- Holds together a 450 g quadcopter and shares 18 A from its battery among four speed controllers. 3,000 a year.
- Datum: craft centre. Motor axes on a 160 mm square. Motors are 23 mm across, with M2 screws on a 16 or 19 mm circle at 45° to the arm. The turning shaft projects 0.6 mm behind the base, with a 5 mm clip just inside.
- M3 standoffs on a 45 mm square, on the arm axes.
- Two upright ribs, 1.6 mm thick, flank each arm. Inner faces start 27.3 mm out and 10.35 mm off the axis, closing in 4° a side. Each has 1.9 mm slots at its ends, 13 mm deep at the hub and 8 mm at the motor, and a round-ended window, 14.4 × 1.9 mm, centred 39 mm along.
- Four signal leads with 7.8 mm wide plugs cross between faces at the centre. Three 1.2 mm motor leads cross near each motor.
- The battery's power module is held by an M3 screw 31.8 mm from the centre, midway between two arms. The controllers lie on the arms, centred 53.5 mm out. Soldered into the board are the module's two 14 AWG leads, two 20 AWG leads from each controller, and four 1.2 mm wire jumpers with legs 15 mm apart.
- Each motor pulls 3.4 N square to the frame.

The part must be both structure and conductor, so it is a circuit board: FR4, 1.6 mm thick, with 70 µm copper on both faces, drilled and routed to outline.

The hub is 80 mm across. It has 3.2 mm holes for the four standoffs and four more between the arms, with 6.6 mm of laminate outside them. A 24 mm centre hole passes the plugs.

The arms follow the ribs' inner faces, from 19 mm wide at the hub to 11.5 mm at the motor pad. A 12 mm tab on each side enters the rib's window and places it to within 0.8 mm along the arm. Reliefs of 0.6 mm radius beside the tabs let the ribs seat flat where a router can't cut a sharp corner.

In each pad a 7.2 mm hole clears the shaft and clip. Four radial slots, 5.2 × 2.3 mm, accept both screw circles. A 5 × 3 mm slot takes the three motor leads side by side.

The model, in CadQuery:

```python
"""Main board, centred on the craft. It lies upside down: z = 0 is the far face, which carries the motors and is on top in flight.

The controllers lie on the other face. On an arm, u runs outward from the centre and v across it.
"""

import math
import cadquery as cq

BOARD_T = 1.6
HUB_D = 80
HUB_HOLE_D = 24
STACK_PITCH = 45  # standard 45 x 45 flight board pattern, M3
M3_HOLE = 3.2
MOTOR_PITCH = 160  # from motor to motor along a side
ARM_ANGLES = (135, 45, 315, 225)  # arms 1 to 4
STACK_R = STACK_PITCH / math.sqrt(2)
MOTOR_R = MOTOR_PITCH / math.sqrt(2)
ARM_TAPER = 4  # degrees a side
ROUTER_R = 0.6  # inside corners and reliefs
PAD_HALF = 10.3
PAD_NECK_U = 93.4
PAD_SHOULDER = ((94, 7.3), (98.5, 9.1), (104, PAD_HALF))
PAD_NOSE = ((124.8, PAD_HALF), (127.4, 0))
PAD_CORNER_R = 6
PAD_HOLE_D = 7.2  # clears the motor's shaft end and clip
LOBE_R = 12.4  # three-lug motor mounts
LOBE_D = 7.6
INNER_HOLE_R = 12
MOTOR_SLOT_R, MOTOR_SLOT_L, MOTOR_SLOT_W = 8.75, 5.2, 2.3  # M2 motor mounts on 16 and 19 mm
WIRE_SLOT_U, WIRE_SLOT_L, WIRE_SLOT_W = 92.3, 5, 3
BATTERY_ARM = ARM_ANGLES[3]
BATTERY_PADS = {"plus": (17.4, 5), "minus": (17.4, -5)}
BATTERY_HOLE_D = 2.3  # 14 AWG
FEED_PADS = {"plus": (36.4, 7), "minus": (36.4, -7)}  # plated holes under the controller, soldered from the far face
FEED_HOLE_D = 1.3  # 20 AWG
JUMPER_U, JUMPER_V = 24, (-3, 12)
JUMPER_HOLE_D = 1.5
RIB_T = 1.6
RIB_ROOT = (27.3, 10.35)  # u, v of the inner face at the tip
TAB_S = 39
TAB_L = 12


def turned(x, y, degrees):
    a = math.radians(degrees)
    return x * math.cos(a) - y * math.sin(a), x * math.sin(a) + y * math.cos(a)


def along_rib(s, out=0.0):
    """u, v of the point s along a rib's inner face and out from it."""
    du, dv = turned(s, out, -ARM_TAPER)
    return RIB_ROOT[0] + du, RIB_ROOT[1] + dv


def rib_s(u):
    return (u - RIB_ROOT[0]) / math.cos(math.radians(ARM_TAPER))


def make_arm():
    """One arm with its tabs and motor pad, along +x."""
    tab = (TAB_S - TAB_L / 2, TAB_S + TAB_L / 2)
    neck = along_rib(rib_s(PAD_NECK_U))
    half = (
        cq.Workplane("XY")
        .polyline([
            PAD_SHOULDER[0], neck, along_rib(tab[1]), along_rib(tab[1], RIB_T), along_rib(tab[0], RIB_T), along_rib(tab[0]),
            along_rib(0), (RIB_ROOT[0], 0), PAD_NOSE[1], PAD_NOSE[0], PAD_SHOULDER[2],
        ])
        .threePointArc(PAD_SHOULDER[1], PAD_SHOULDER[0])
        .close()
        .extrude(BOARD_T)
        .edges(cq.selectors.NearestToPointSelector((*PAD_NOSE[0], BOARD_T / 2)))
        .fillet(PAD_CORNER_R)
        .pushPoints([neck, along_rib(tab[0] - ROUTER_R), along_rib(tab[1] + ROUTER_R)])
        .circle(ROUTER_R)
        .cutBlind(BOARD_T)
    )

    lobes = [(MOTOR_R + x, y) for x, y in (turned(LOBE_R, 0, a) for a in (0, 120, 240))]

    def beside_lobe(edge):
        c = edge.Center()
        on_lobe = any(abs(math.hypot(c.x - x, c.y - y) - LOBE_D / 2) < 1e-4 for x, y in lobes)
        return on_lobe and 1 < abs(c.y) < PAD_HALF + 0.01

    return (
        half.mirror("XZ", union=True)
        .union(cq.Workplane("XY").pushPoints(lobes).circle(LOBE_D / 2).extrude(BOARD_T))
        .edges("|Z")
        .filter(beside_lobe)
        .fillet(ROUTER_R)
        .faces(">Z")
        .workplane(origin=(0, 0, 0))
        .pushPoints(lobes + [(MOTOR_R - INNER_HOLE_R, 0)])
        .hole(M3_HOLE)
        .moveTo(WIRE_SLOT_U, 0)
        .slot2D(WIRE_SLOT_L, WIRE_SLOT_W, 90)
        .cutThruAll()
        .center(MOTOR_R, 0)
        .hole(PAD_HOLE_D)
        .polarArray(MOTOR_SLOT_R, 45, 360, 4)
        .slot2D(MOTOR_SLOT_L, MOTOR_SLOT_W)
        .cutThruAll()
    )


def at_hub_rim(edge):
    """Whether an upright edge is a corner between the hub and an arm."""
    c = edge.Center()
    return abs(math.hypot(c.x, c.y) - HUB_D / 2) < 1e-4 and min(abs(c.x), abs(c.y)) > 1


arm = make_arm()
board = cq.Workplane("XY").circle(HUB_D / 2).extrude(BOARD_T)
for angle in ARM_ANGLES:
    board = board.union(arm.rotate((0, 0, 0), (0, 0, 1), angle))

board = (
    board.edges("|Z")
    .filter(at_hub_rim)
    .fillet(ROUTER_R)
    .faces(">Z")
    .workplane(origin=(0, 0, 0))
    .hole(HUB_HOLE_D)
    .polarArray(STACK_R, 0, 360, 8)
    .hole(M3_HOLE)
    .pushPoints([turned(*pad, BATTERY_ARM) for pad in BATTERY_PADS.values()])
    .hole(BATTERY_HOLE_D)
    .pushPoints([turned(JUMPER_U, v, a) for a in ARM_ANGLES for v in JUMPER_V])
    .hole(JUMPER_HOLE_D)
    .pushPoints([turned(*pad, a) for a in ARM_ANGLES for pad in FEED_PADS.values()])
    .hole(FEED_HOLE_D)
)

result = board
```
